The head of a robot's forearm is a welded steel box round the elbow pivot, and this piece closes it below and toward the boom that enters it. Take the elbow axis as datum, x toward the wrist and y up: the side cheeks stand 174 mm apart inside, narrowing to 114 between x = 244 and 297; a cross plate stands at x = 342, the roof's underside lies at y = 131 where this piece meets it and falls to 102 at the cross plate, which is 175 high, and the cheeks' lower edges lie at y = −65. The boom's end sweeps a radius of 100 mm about the axis, and the boom, 75 mm from its pivot line to its face, closes to 40° below the forearm. A load of 1,570 N hangs 1,300 mm out and the arm also swings sideways; 120 are needed a year.

An open head would twist, so this plate has to complete the box without touching the boom. I cut it from 6 mm S235 and bend it once.

A flat leg runs from the cross plate at x = 342 back to x = 235, as the box's lower flange. At the cross plate the load's moment is 1,570 × 958 mm = 1.5 kNm, or about 8.6 kN over a depth of 175 mm; on 114 × 6 mm that is 13 MPa.

At x = 235 the plate turns up at 45° and runs 268 mm to just under the roof. This leg passes about 121 mm from the elbow axis, clear of the 100 mm sweep. With the boom folded to 40°, the bend is about 104 mm from the boom's line, against 75 to its face.

The edges follow the cheeks, 174 mm wide and tapering to 114, so every side can be welded.

The part in CadQuery (millimetres):

```python
"""Chin. x runs from the elbow axis toward the wrist, y across the head and z up; z = 0 is the flat leg's underside, which lies at y = -63 in the brief."""

import math
import cadquery as cq


def sin(a):
    return math.sin(math.radians(a))


def cos(a):
    return math.cos(math.radians(a))


def tan(a):
    return math.tan(math.radians(a))


FORE_W = 130
FORE_ROOT = 350
HEAD_HALF, CHEEK_T, CHEEK_R, HOOD_T, ROOT_T = 95, 8, 10, 6, 8
HEAD_END = FORE_ROOT - ROOT_T
HEAD_PLAN = (-142, -90, 250, 302)  # along the forearm from the elbow: where the cheeks step out and in
CHIN_FROM = 235
CHIN_LEG, CHIN_LEAN = 268, 45  # the chin turns up to the hood, clear of the front boom, and closes the head

# Side profile of the bent sheet
outer_r = CHEEK_R + HOOD_T
hinge_x, hinge_z = CHIN_FROM + outer_r * tan(CHIN_LEAN / 2), outer_r
tip_x, tip_z = CHIN_FROM - CHIN_LEG * cos(CHIN_LEAN), CHIN_LEG * sin(CHIN_LEAN)


def on_bend(r, angle):
    """A point on the bend, at an angle from the flat leg."""
    return hinge_x - r * sin(angle), hinge_z - r * cos(angle)


sheet = (
    cq.Workplane("XZ")
    .moveTo(HEAD_END, 0)
    .lineTo(*on_bend(outer_r, 0))
    .threePointArc(on_bend(outer_r, CHIN_LEAN / 2), on_bend(outer_r, CHIN_LEAN))
    .lineTo(tip_x, tip_z)
    .lineTo(tip_x + HOOD_T * sin(CHIN_LEAN), tip_z + HOOD_T * cos(CHIN_LEAN))
    .lineTo(*on_bend(CHEEK_R, CHIN_LEAN))
    .threePointArc(on_bend(CHEEK_R, CHIN_LEAN / 2), on_bend(CHEEK_R, 0))
    .lineTo(HEAD_END, HOOD_T)
    .close()
    .extrude(HEAD_HALF, both=True)
)

# Half widths between the cheeks, along the forearm
narrow, wide = FORE_W / 2 - CHEEK_T, HEAD_HALF - CHEEK_T
half = [(0, wide), (HEAD_PLAN[2] - 6, wide), (HEAD_PLAN[3] - 5, narrow), (HEAD_END, narrow)]
plan = (
    cq.Workplane("XY", origin=(0, 0, -1))
    .polyline(half + [(x, -y) for x, y in reversed(half)])
    .close()
    .extrude(CHIN_LEG)
)

result = sheet.intersect(plan)
```
